A long, slotted deck grille stands 50 mm above a sheet-metal deck and is screwed down only at its two ends, 1.25 m apart. People step on it. This piece supports its outer long side between the ends and ties it to the deck.

Take as datum the line where the plane of the grille's side meets the deck. The grille's side wall is 2 mm steel and hangs from 50 down to 22 mm above the deck. Outboard of it the deck is free for 80 mm. There are two M6 nuts in the deck, 22 mm outboard and 100 mm apart.

Allow for 1 kN straight down. The deck sees rain, salt and boots, and the grille is lifted off for service. Each vehicle has one at the left and one at the right, so 160 a year.

An angle does it: one leg against the grille's side, one foot on the deck. I make it from the grille's own kind of sheet, 2 mm DC01, laser-cut with a single bend, then weld it to the grille and coat the two together.

The leg is 50 high, level with the grille's top, and overlaps its side wall by 28 mm for the weld. It is 130 long, so both screws have 15 mm of foot beyond them. 1 kN on 130 × 2 mm is 4 MPa. The bend sees more: its outer radius is 4.5 mm, so the foot first bears on the deck 3.5 mm outboard of the leg's middle. That makes 3.5 N m on a section of 130 × 2² / 6 = 87 mm³, or 40 MPa. With the 4 MPa that is 44, and DC01 yields at 140 or more, so strength isn't a worry.

The foot points outboard and is 34 wide. The screws are then in the open, 22 mm from the wall, where a socket fits. Their holes are 6.6 mm.

It is symmetrical about its middle, so the same piece turned round serves the other side.

The part in FreeCAD (millimetres):

```python
"""Grille clip."""

import math
import FreeCAD as App
import Part
from FreeCAD import Vector

SHEET = 2
M6_HOLE = 6.6
TREAD_H = 50
CLIP_L = 130
CLIP_PITCH = 100


def both(half):
    return (-half, half)


CLIP_FOOT = 34
CLIP_SCREWS = [(CLIP_FOOT - 12, y) for y in both(CLIP_PITCH / 2)]


def make_grille_clip():
    radius = 1.25 * SHEET
    outer = radius + SHEET
    y = -CLIP_L / 2

    def spot(x, z):
        return Vector(x, y, z)

    def bend(r):
        middle = outer - r * math.sqrt(0.5)
        return Part.Arc(spot(outer - r, outer), spot(middle, middle), spot(outer, outer - r)).toShape()

    profile = Part.Wire([
        Part.makeLine(spot(0, TREAD_H), spot(0, outer)),
        bend(outer),
        Part.makeLine(spot(outer, 0), spot(CLIP_FOOT, 0)),
        Part.makeLine(spot(CLIP_FOOT, 0), spot(CLIP_FOOT, SHEET)),
        Part.makeLine(spot(CLIP_FOOT, SHEET), spot(outer, SHEET)),
        bend(radius),
        Part.makeLine(spot(SHEET, outer), spot(SHEET, TREAD_H)),
        Part.makeLine(spot(SHEET, TREAD_H), spot(0, TREAD_H)),
    ])
    part = Part.Face(profile).extrude(Vector(0, CLIP_L, 0))
    holes = [Part.makeCylinder(M6_HOLE / 2, SHEET + 2, Vector(px, py, -1)) for px, py in CLIP_SCREWS]
    return part.cut(holes)


result = make_grille_clip()
Part.show(result)
```
